Three planets of a 10:1 servo reducer roll inside this fixed ring, which is also the middle of the housing, 80 mm across at most and 30 mm long between its neighbours' faces. In mm from the motor-side face: a 69 mm spigot enters to 11 and another from 30 back to 24.5, both sealed by O-rings of 1 mm cord; the planets run from 13 to 24, on centres 18.28 from the axis, with 48 left-handed teeth of normal module 0.6, 20° pressure angle, 10° helix and shift −0.4, driven by a 12-tooth sun; eight M3 screws pass through, 7° either side of four corners on a 74.5 mm circle, and two 3 mm dowels at 0° and 180° on that circle. In an emergency each planet pushes with 730 N, 72 N m in all. The shop has lathes but no gear shaper, and makes 1,500 a year.

For a 10:1 ratio with a 12-tooth sun the ring needs 108 teeth, left-handed like the planets'. I turn it from tempered 42CrMo4 tube and slot the teeth on the lathe, since there is no shaper. Both spigot bores are cut in the same chucking, so the gears and both neighbours share one axis. No quench follows that could pull the thin ring out of round. The teeth are nitrided outside, and the ring is nickel-plated.

The teeth are 11.5 mm wide, 0.25 mm more than the planets on each side, and stay clear of both spigots. Their addendum is cut to 0.8 module, because a full tooth would touch the planets' root fillets.

At the spigots the wall is 5.5 mm. The 3.3 mm screw holes run down its middle and leave 1.1 mm on each side. The dowel holes are 3.05 mm, a slip fit, because the spigots do the centring. Both bores open with a shallow ramp that eases the O-rings in.

The part in FreeCAD (millimetres):

```python
"""Ring housing: z = 0 is its motor-side face.

A station (..._AT) is a distance from the motor's own face, which lies 43 mm before that.
"""

import math

import FreeCAD as App
import Part
from FreeCAD import Vector

FRAME = 80
ADAPTER_LENGTH = 43
RING_LENGTH = 30
BREAK = 0.3  # chamfer on the teeth's output end and round the dowel holes
DEBURR = 0.1  # on the rims of the ring housing
O_RING_RAMP = (0.3, 0.8)
GAP = 0.5  # the cut of the teeth runs on by this past each end
MODULE, PRESSURE_ANGLE, HELIX = 0.6, 20, 10
SUN_TEETH, PLANET_TEETH = 12, 48
RING_TEETH = SUN_TEETH + 2 * PLANET_TEETH
SHIFT = 0.4  # plus on the sun, minus on planets and ring
THINNING = 0.015  # of every tooth; planets are picked in sets for 0.03 in a mesh: with the play of needles and input bearing, 7.6 arcmin at the output
RING_ADDENDUM = 0.8  # modules; a full tooth would touch the planets' root fillets
FACE_WIDTH = 11  # one axial pitch
OVERHANG = 0.25  # of sun and ring, beyond each side of the planets
CROSS_MODULE = MODULE / math.cos(math.radians(HELIX))
RING_TIP_D = CROSS_MODULE * RING_TEETH - 2 * MODULE * (RING_ADDENDUM + SHIFT)
RING_ROOT_D = CROSS_MODULE * RING_TEETH + 2 * MODULE * (1.25 - SHIFT)
M3_CLEARANCE = 3.3
SCREW_CIRCLE = 74.5
SCREW_SPREAD = 7  # degrees to each side of a corner
DOWEL_D = 3
DOWEL_SLIP_D = 3.05  # in ring and adapter, which the spigots centre; the output housing holds the dowels in H7
SPIGOT_D = 69
RING_AT = ADAPTER_LENGTH
FLANGE_AT = RING_AT + RING_LENGTH
GEARS_AT = 56
TEETH_AT = GEARS_AT - OVERHANG
TEETH_END_AT = GEARS_AT + FACE_WIDTH + OVERHANG
CORNER_ANGLES = (45, 135, 225, 315)
SCREW_ANGLES = [corner + side * SCREW_SPREAD for corner in CORNER_ANGLES for side in (-1, 1)]
DOWEL_ANGLES = (0, 180)
ORIGIN = Vector(0, 0, 0)
AXIS = Vector(0, 0, 1)


def polar(radius, degrees):
    return Vector(radius * math.cos(math.radians(degrees)), radius * math.sin(math.radians(degrees)), 0)


def contour(datum, *corners):
    """A turned contour as (diameter, z), with z from the station datum.

    A corner is (diameter, station), or (diameter, station, chamfer); a chamfer may be (radial, axial).
    The first and the last point say only where the end faces run.
    """
    points = []
    for before, (d, z, *cut), after in zip(corners, corners[1:], corners[2:]):
        if not cut:
            points.append((d, z - datum))
            continue
        radial, axial = cut[0] if isinstance(cut[0], tuple) else cut * 2
        for other_d, other_z, *_ in (before, after):
            if other_z == z:
                points.append((d + math.copysign(2 * radial, other_d - d), z - datum))
            else:
                points.append((d, z - datum + math.copysign(axial, other_z - z)))
    return points


def half_section(outside, bore):
    """The face between two contours, to revolve about Z."""
    points = [Vector(d / 2, 0, z) for d, z in outside + bore[::-1]]
    return Part.Face(Part.makePolygon(points + points[:1]))


def sleeve(d, length, edge):
    """The contour of a plain outside with both edges chamfered."""
    return contour(0, (0, 0), (d, 0, edge), (d, length, edge), (0, length))


def lead(teeth):
    return math.pi * CROSS_MODULE * teeth / math.tan(math.radians(HELIX))


def half_tooth(teeth, shift, thinning, radius):
    """Half the angle that a tooth fills at a radius, in degrees; below the base circle the flank is radial."""
    pitch_r = CROSS_MODULE * teeth / 2
    slope = math.tan(math.radians(PRESSURE_ANGLE))
    cross_angle = math.atan(slope / math.cos(math.radians(HELIX)))
    roll = math.acos(min(pitch_r * math.cos(cross_angle) / radius, 1))
    thickness = CROSS_MODULE * (math.pi / 2 + 2 * shift * slope) - thinning
    return math.degrees(thickness / (2 * pitch_r) + math.tan(cross_angle) - cross_angle - math.tan(roll) + roll)


def spline(points):
    curve = Part.BSplineCurve()
    curve.interpolate(points)
    return curve.toShape()


def gear_outline(teeth, shift, thinning, root_r, flank_r, tip_r):
    """A gear's cross section with a tooth on +X: involute from flank_r to tip_r, and a round root."""
    radii = [flank_r + (tip_r - flank_r) * k / 4 for k in range(5)]
    halves = [half_tooth(teeth, shift, thinning, r) for r in radii]
    pitch = 360 / teeth
    edges = []
    for middle in (pitch * k for k in range(teeth)):
        rising = [polar(r, middle - half) for r, half in zip(radii, halves)]
        falling = [polar(r, middle + half) for r, half in zip(radii, halves)]
        following = polar(flank_r, middle + pitch - halves[0])
        edges += [
            spline(rising),
            Part.Arc(rising[-1], polar(tip_r, middle), falling[-1]).toShape(),
            spline(falling[::-1]),
            Part.Arc(falling[0], polar(root_r, middle + pitch / 2), following).toShape(),
        ]
    return Part.Wire(edges)


def helical(outline, teeth, hand, start, end):
    """The outline, as it lies at z = 0, carried along the helix from start to end; hand 1 is right."""
    rate = hand * 360 / lead(teeth)
    first = outline.rotated(ORIGIN, AXIS, rate * start).translated(Vector(0, 0, start))
    spine = Part.Wire(Part.makeLine(Vector(0, 0, start), Vector(0, 0, end)))
    guide = Part.makeHelix(lead(teeth), end - start, 1, 0, hand < 0)
    guide.translate(Vector(0, 0, start))
    sweep = Part.BRepOffsetAPI.MakePipeShell(spine)
    sweep.setAuxiliarySpine(guide, True, 0)
    sweep.add(first)
    sweep.build()
    sweep.makeSolid()
    return sweep.shape()


RING_OUTSIDE = sleeve(FRAME, RING_LENGTH, DEBURR)
RING_BORE = contour(
    RING_AT,
    (FRAME, RING_AT),
    (SPIGOT_D, RING_AT, O_RING_RAMP),
    (SPIGOT_D, TEETH_AT),
    (RING_TIP_D, TEETH_AT),
    (RING_TIP_D, TEETH_END_AT, BREAK),
    (SPIGOT_D, TEETH_END_AT),
    (SPIGOT_D, FLANGE_AT, O_RING_RAMP),
    (FRAME, FLANGE_AT),
)

# The gaps of an internal gear are the teeth of an external one; a tooth stands on +X where the planets begin
outline = gear_outline(RING_TEETH, -SHIFT, -THINNING, RING_TIP_D / 2 - 0.2, RING_TIP_D / 2 - 0.1, RING_ROOT_D / 2)
outline = outline.rotated(ORIGIN, AXIS, 180 / RING_TEETH)
gaps = helical(outline, RING_TEETH, -1, -OVERHANG - GAP, FACE_WIDTH + OVERHANG + GAP)

# Turned by half a tooth, so that the seam meets the teeth's chamfered end in a gap
ring = half_section(RING_OUTSIDE, RING_BORE).revolve(ORIGIN, AXIS, 360)
ring = ring.rotated(ORIGIN, AXIS, 180 / RING_TEETH)

# Housing screws and dowels pass through the wall
for angle in SCREW_ANGLES:
    ring = ring.cut(Part.makeCylinder(M3_CLEARANCE / 2, RING_LENGTH, polar(SCREW_CIRCLE / 2, angle)))
for angle in DOWEL_ANGLES:
    spot = polar(SCREW_CIRCLE / 2, angle)
    sink_r = DOWEL_D / 2 + BREAK
    ring = ring.cut(Part.makeCylinder(DOWEL_SLIP_D / 2, RING_LENGTH, spot))
    ring = ring.cut(Part.makeCone(sink_r, 0, sink_r, spot))

# Left-handed teeth
gaps.translate(Vector(0, 0, GEARS_AT - RING_AT))
ring = ring.cut(gaps).removeSplitter()

result = ring
Part.show(result)
```
